- Carries a drop-in battery in the sealed hull of an inspection robot, and guides it down from the deck's opening.
- Datum: centre of the bay, at the height of the hull's ledges; x aft, z up.
- Ledges run along y = ±48 to ±57, but only their outer 4 mm remain from x = −32 to 20. M3 threads at x = ±43, y = ±51. Hull walls at y = ±57.
- Battery: 76 × 113 × 45 mm, 0.5 kg, its lower edges rounded to a 3 mm radius. The deck's opening, 77 mm in x and 114 mm in y, starts at z = 36.
- A contact block, 36 × 10 mm, stands under the battery's middle. It has M3 threads at x = ±14, and a 16 × 7 mm tail that hangs down with the leads.
- Pushing the battery home takes 50 N.
- Dry. 120 a year.

One laser-cut blank of 1.5 mm 5052 serves as floor and guide, with two lips bent up on the brake. The lips' inner faces stand 77 mm apart, in line with the deck's opening, so the pack cannot catch on the way down. They are 76 mm wide and end at z = 35, 1 mm under the deck.

The floor is 96 × 113 mm and bridges the ledges on four M3 screws. An 18 × 8 mm window lets the contact block's tail through, between the holes for its two screws. Reliefs at the ends of the bends keep the sheet from tearing.

Two windows of 54 × 34 mm save weight. Beside them, beyond the lips, two 8 mm strips remain. With 50 N in the middle they see 25 N × 13 mm on 6 mm³, or 54 MPa, well below yield.

CAD program (CadQuery, mm):

```python
"""Battery tray."""

import math

import cadquery as cq

SIDES = (-1, 1)  # left, right
LEDGE_Z = 108
RIM_Z = 144
OPENING_L = 77
OPENING_W = 114
TRAY_T = 1.5
BATTERY_PLAY, BATTERY_LIP, BATTERY_LIP_W = 0.5, RIM_Z - LEDGE_Z - 2 * TRAY_T - 1, 76  # the lips carry the deck's opening down to the tray
BATTERY_SIZE = (OPENING_L - 2 * BATTERY_PLAY, OPENING_W - 2 * BATTERY_PLAY, 45)
BATTERY_TRAY_SCREWS = [(a * 43, b * 51) for a in SIDES for b in SIDES]
BATTERY_WINDOW, BATTERY_WINDOW_Y = (54, 34), 29
CONTACT_SCREW_X = 14

TRAY_KNEE = BATTERY_SIZE[0] / 2 + BATTERY_PLAY - TRAY_T  # where the lips begin to bend
CONTACT_SCREWS = [(s * CONTACT_SCREW_X, 0) for s in SIDES]


def rounded_plate(length, width, radius, places=((0, 0),)):
    return (
        cq.Workplane("XY")
        .pushPoints(list(places))
        .rect(length, width)
        .extrude(TRAY_T)
        .edges("|Z")
        .fillet(radius)
    )


def battery_tray_floor():
    return (
        rounded_plate(96, BATTERY_SIZE[1], 2)
        .cut(rounded_plate(20, BATTERY_LIP_W + 14, 2, [(s * (TRAY_KNEE + 8), 0) for s in SIDES]))
        .union(cq.Workplane("XY").rect(2 * TRAY_KNEE, BATTERY_LIP_W).extrude(TRAY_T))
        .cut(rounded_plate(18, 8, 1))
        .cut(rounded_plate(*BATTERY_WINDOW, 6, [(0, s * BATTERY_WINDOW_Y) for s in SIDES]))
        .cut(
            cq.Workplane("XY")
            .pushPoints(BATTERY_TRAY_SCREWS + CONTACT_SCREWS)
            .circle(1.7)
            .extrude(TRAY_T)
        )
    )


def battery_tray_lip():
    inner, outer = TRAY_T, 2 * TRAY_T
    bend_z, top = 2 * TRAY_T, 2 * TRAY_T + BATTERY_LIP
    c = math.sqrt(0.5)
    return (
        cq.Workplane("XZ")
        .moveTo(TRAY_KNEE, bend_z - outer)
        .threePointArc((TRAY_KNEE + outer * c, bend_z - outer * c), (TRAY_KNEE + outer, bend_z))
        .lineTo(TRAY_KNEE + outer, top)
        .lineTo(TRAY_KNEE + inner, top)
        .lineTo(TRAY_KNEE + inner, bend_z)
        .threePointArc((TRAY_KNEE + inner * c, bend_z - inner * c), (TRAY_KNEE, bend_z - inner))
        .close()
        .extrude(BATTERY_LIP_W / 2, both=True)
    )


lip = battery_tray_lip()
tray = battery_tray_floor().union(lip).union(lip.mirror("YZ"))

result = tray
```
